A crank with 2.5 mm of throw drives a pump diaphragm through this rod at 1,300 rpm. The shaft stands upright. Datum: the centre of the crank's ball bearing, 35 mm outside and 10 mm wide.

The rod grips the bearing's outer ring and must not slide down it. A hub 22 mm across rises from the inner ring, and a counterweight turns from 10 mm above the bearing's top face. At the other end a stack of diaphragm discs begins 31 mm from the datum; its M5 screw enters 7.3 mm and its shim is 10 mm across. The walls of the case stand 34 mm from the shaft axis.

The pull is 158 N once a turn. The pump may warm up by 40 K, and the bearing's fit must hold. We make 2,000 a year.

The bearing's fit decides the material. The bore is 0.012 mm smaller than the ring, a light press. Warmed by 40 K, an aluminium bore would outgrow the steel ring by about 11 x 10⁻⁶ x 35 x 40 = 0.015 mm and let go. Mild steel grows with the bearing. The rod is milled from a flat blank and blackened.

It is 12 mm thick. Over the bearing's top a shoulder 1.5 mm thick closes the bore to 32 mm, so the rod hangs on the outer ring and cannot slide down. The hub passes through with 5 mm all round. A 0.5 mm lead-in below starts the press.

The eye's wall is 4.5 mm. The arm, 14 mm wide, runs into it with 6 mm radii and ends square at 31 mm, where it carries the shim. Its M5 thread is 9.5 mm deep, enough for the screw, and stops 4 mm short of the bearing.

The part in build123d (millimetres):

```python
"""Connecting rod. Steel, so that the bearing's fit holds when warm; it hangs on the outer ring by its shoulder."""

from build123d import *

BEARING_D = 35
BEARING_W = 10
ROD_BORE = BEARING_D - 0.012
ROD_L, ROD_EYE, ROD_W, ROD_T, ROD_THREAD = 31, 22, 14, 12, 9.5
ROD_LEAD, ROD_SHOULDER = 0.5, 32
ROD_FOOT = -BEARING_W / 2 - ROD_LEAD


def rounded(*corners):
    """A face through corners (x, y) or (x, y, radius)."""
    face = Face(Wire.make_polygon([c[:2] for c in corners]))
    for x, y, radius in (c for c in corners if len(c) > 2):
        face = face.fillet_2d(radius, [face.vertices().sort_by_distance((x, y, 0))[0]])
    return face if face.normal_at().Z > 0 else -face


def turned(*profile):
    """A solid of revolution through corners (r, z)."""
    return Solid.revolve(Plane.XZ * rounded(*profile), 360, Axis.Z)


def rod_outline(length=ROD_L):
    with BuildSketch() as outline:
        Circle(ROD_EYE)
        Rectangle(ROD_W, length, align=(Align.CENTER, Align.MAX))
        fillet(outline.vertices().group_by(Axis.Y)[1], 6)
        Circle(ROD_SHOULDER / 2, mode=Mode.SUBTRACT)
    return outline.face()


seat = ROD_BORE / 2
with BuildPart() as rod:
    extrude(Pos(0, 0, ROD_FOOT) * rod_outline(), ROD_T)
    add(turned((0, ROD_FOOT), (seat + ROD_LEAD, ROD_FOOT), (seat, -BEARING_W / 2), (seat, BEARING_W / 2), (0, BEARING_W / 2)), mode=Mode.SUBTRACT)
    with BuildSketch(Plane.XZ.offset(ROD_L)):
        Circle(2.5)  # M5
    extrude(amount=-ROD_THREAD, mode=Mode.SUBTRACT)

result = rod.part
```
